One M6 screw locks the removable hood of a pallet truck, and this bracket on the deck receives it. The hood's front slopes at 30.4° and rises to the rear; the screw stands square to it and crosses the sheet's inner face 22.5 mm above the deck and 29.5 mm ahead of a service opening, which must stay clear. Someone may pull at the locked hood with 200 N along the screw; the yearly need is 60.

The sheet must be backed where the screw clamps it, or tightening would dent it. So the bracket's upper lip lies at the hood's own 30.4°, directly against its inner face.

It is a 40 mm wide strip of 3 mm S235, laser-cut and bent once. The upright stands on the deck 7 mm ahead of the service opening and is welded there. The bend rounds its top off at 31 mm; from the sharp corner of the two faces, about 36 mm up, the lip runs 42 mm forwards and down. The screw sits 26 mm from that corner: 200 N x 26 mm = 5.2 N m, or 87 MPa in the 3 mm strip.

An 8.7 mm hole takes a self-clinching M6 nut from below. Three millimetres of sheet would hold barely three turns of thread, too few for a screw that is opened at every service.

The model, in FreeCAD:

```python
"""Lock bracket. Stands on the deck and takes the hood's lock screw.

x runs to the rear, z up from the floor: the deck's top is at z = 1050, the service opening's front edge at x = 160.
y = 0 is the strip's middle, which stands 215 mm left of the truck's.
"""

import math

import FreeCAD as App
import Part
from FreeCAD import Vector

CLINCH = {5: (6.4, 8.7, 2), 6: (8.7, 11, 4)}  # self-clinching nuts: hole, body, height
BODY_TOP = 1050
CORNER = 95
SKIN = 2
HOOD_GAP = 4
HOOD_Z = BODY_TOP + HOOD_GAP
BROW_X = 272
BROW_Z = 1158
LOCK_AT = (215, 40)
LOCK_T = 3
WIDTH = 40

HOOD_SLOPE = math.degrees(math.atan2(BROW_Z - HOOD_Z, BROW_X - CORNER))
# On the hood's slope: x runs up along it, z points out of it
SLOPE = App.Placement(Vector(CORNER, 0, HOOD_Z), App.Rotation(Vector(0, 1, 0), -HOOD_SLOPE))

low, high = [SLOPE.multVec(Vector(s, 0, -SKIN)) for s in (LOCK_AT[1] - 16, LOCK_AT[1] + 26)]

# The bend, with inside radius LOCK_T
r_in, r_out = LOCK_T, 2 * LOCK_T
setback = r_out * math.tan(math.radians((90 + HOOD_SLOPE) / 2))
centre = Vector(high.x - r_out, 0, high.z - setback)
rear = Vector(1, 0, 0)
out = SLOPE.Rotation.multVec(Vector(0, 0, 1))
middle = (rear + out).normalize()

# Side view of the strip, from the foot up the outside and back along the inside
foot_out = Vector(high.x, 0, BODY_TOP)
foot_in = Vector(high.x - LOCK_T, 0, BODY_TOP)
tip_in = low - out * LOCK_T
profile = Part.Wire([
    Part.makeLine(foot_out, centre + rear * r_out),
    Part.Arc(centre + rear * r_out, centre + middle * r_out, centre + out * r_out).toShape(),
    Part.makeLine(centre + out * r_out, low),
    Part.makeLine(low, tip_in),
    Part.makeLine(tip_in, centre + out * r_in),
    Part.Arc(centre + out * r_in, centre + middle * r_in, centre + rear * r_in).toShape(),
    Part.makeLine(centre + rear * r_in, foot_in),
    Part.makeLine(foot_in, foot_out),
])
profile.translate(Vector(0, -WIDTH / 2, 0))
strip = Part.Face(profile).extrude(Vector(0, WIDTH, 0))

bore = Part.makeCylinder(CLINCH[6][0] / 2, 10, SLOPE.multVec(Vector(LOCK_AT[1], 0, 0)), out * -1)

result = strip.cut(bore)
Part.show(result)
```
